Neighbouring rollers of a pallet conveyor are linked by loops of ISO 606 10B-1 chain: 15.875 mm pitch, 10.16 mm rollers, 9.6 mm between the inner plates, and plates about 14.7 mm high. This is the wheel they run on, and all wheels are alike, so the rollers turn at one speed. It sits on a steel hub of 66 mm diameter, to which it must be fixed for good. Chain rows are 23 mm apart along the hub, and the case's floor is 71 mm below the axis. The torque is 65 Nm, with peaks of 130 Nm, in both directions at 43 rpm. The firm uses 432 a year.

The hub sets the tooth count. The chain's plates reach 7.4 mm inside the pitch circle. With 16 teeth they would pass 0.3 mm above the hub, with no room for a weld. Eighteen teeth give a pitch radius of 45.7 mm and leave 5.3 mm. The outside is 98 mm across, well above the case's floor.

I laser cut the wheel from 7.94 mm S355 plate, which leaves 0.8 mm to the chain's plates on each side. The tooth seats have a 5.15 mm radius for the 10.16 mm rollers, and straight flanks open outward from them, the same on both sides for running either way.

At 130 Nm the chain pulls 2.8 kN. The speed is low, so I leave the teeth unhardened, and S355 welds well. The 66.3 mm bore slips over the hub. Tumbling takes off the burrs, and zinc follows after welding.

CAD program (build123d, mm):

```python
"""Sprocket. ISO 606 10B-1."""

import math
from build123d import *

T8 = 7.94
CHAIN_PITCH = 15.875
TEETH = 18
PITCH_R = CHAIN_PITCH / 2 / math.sin(math.pi / TEETH)
HUB_D = 66
SUB = Mode.SUBTRACT

seat, flank = 5.15, math.radians(25)
root, side = -seat * math.sin(flank), seat * math.cos(flank)
with BuildPart() as sprocket:
    with BuildSketch():
        Circle(PITCH_R + 3.3)
        Circle(HUB_D / 2 + 0.15, mode=SUB)
        with PolarLocations(PITCH_R, TEETH, 90):
            Circle(seat, mode=SUB)
            Polygon((root, -side), (root + 7, -side - 7 * math.tan(flank)), (root + 7, side + 7 * math.tan(flank)), (root, side), align=None, mode=SUB)
    extrude(amount=T8 / 2, both=True)

result = sprocket.part
```
